- Closes the back of a hand coffee mill, keeps grounds off the wooden board behind, guides the shaft's rear end and stops its travel.
- Datum: the board's face; z runs out from it into the mill.
- Housing: recess 53 mm, to z 3.2; then a 48 mm bore. Grounds fall out below from z 8 on. Slots 10 wide run up and down to 33 mm from the axis, with M3 holes 28 mm from it.
- Shaft: tail 7.94 mm, from z 3; shoulder 9.96 mm at z 13.8. The shaft turns, and slides 1.2 mm forward and 1.6 mm back, where the cover must stop it.
- The running burr's 16 mm hub comes back to z 14.2.
- Loads: 79 N along the shaft at the stop, 35 N across it.
- Dry coffee touches it. It comes off for cleaning.
- Yearly need: 3,000.

If the cover is made of a bearing plastic, it needs no separate bush. I mould it in acetal, then turn the register and ream the 8 mm bore in one chucking, so that the shaft runs true to the housing.

The 3 mm plate lies in the recess, 0.2 mm clear of the board. A register of 47.96 mm, 5 mm deep beyond the plate and with a 2.5 mm wall, centres it in the 48 mm bore and ends about where the grounds' outlet begins.

The central boss is 14 mm across and 12 high. Its end stands at z 12.2, so the shoulder meets it after 1.6 mm, while the burr's hub still clears it by 2 mm. 79 N on the 28 mm² ring under the shoulder is under 3 MPa. Across the shaft, 35 N on at least 7.5 mm of bearing is about 0.6 MPa.

Two lugs, 9.5 mm wide, take countersunk M3 screws.

The model, in OpenSCAD:

```openscad
/* Rear cover. Centred in the burr chamber by its register and screwed on by two lugs. It carries the shaft's tail
and stops the coarse setting. Here z runs from the cover's back, which lies 0.2 mm out from the board's face */

$fn = 96;

CHAMBER_D = 48;
LUG_Y = 28;
DRAFT = 2;
SLOPE = tan(DRAFT);
COVER_SCREW_D = 3;
COVER_D = 52;
COVER_T = 3;
LUG_W = 9.5;
LUG_HOLE_D = 3.4;
REGISTER_Z = 8;
REGISTER_WALL = 2.5;
COVER_BOSS_D = 14;
COVER_BOSS_Z = 12;
TAIL_D = 8;
PLAY = 0.04;
EDGE = 0.5;
ROOT_R = 1;
ROUND_FN = 192;
eps = 0.01;

LUGS = [for (side = [-1, 1]) [0, side * LUG_Y]];

register = (CHAMBER_D - PLAY) / 2;
boss = COVER_BOSS_D / 2;
inside = register - REGISTER_WALL;
roots = [[inside - (REGISTER_Z - COVER_T) * SLOPE, COVER_T], [boss, COVER_T]];

// Register and boss, with rounded roots; the profile starts within the tail's hole
module register_and_boss() {
    start = TAIL_D / 4;
    rotate_extrude($fn = ROUND_FN)
        offset(r = -ROOT_R) offset(delta = ROOT_R)
            polygon(concat(
                [[start, 0], [register, 0], [register, REGISTER_Z - EDGE],
                 [register - EDGE, REGISTER_Z], [inside, REGISTER_Z]],
                roots,
                [[boss - (COVER_BOSS_Z - COVER_T) * SLOPE, COVER_BOSS_Z], [start, COVER_BOSS_Z]]
            ));
}

module plate() {
    linear_extrude(COVER_T) {
        circle(d = COVER_D, $fn = ROUND_FN);
        hull()
            for (p = LUGS) translate(p) circle(d = LUG_W);
    }
}

// Screw hole with a 90 degree countersink in the cover's back
module lug_hole() {
    translate([0, 0, -eps]) {
        cylinder(d = LUG_HOLE_D, h = COVER_T + 2 * eps);
        cylinder(r1 = COVER_SCREW_D + eps, r2 = 0, h = COVER_SCREW_D + eps);
    }
}

module cover() {
    difference() {
        union() {
            register_and_boss();
            plate();
        }
        translate([0, 0, -eps]) cylinder(d = TAIL_D, h = COVER_BOSS_Z + 2 * eps);
        for (p = LUGS) translate(p) lug_hole();
    }
}

cover();
```
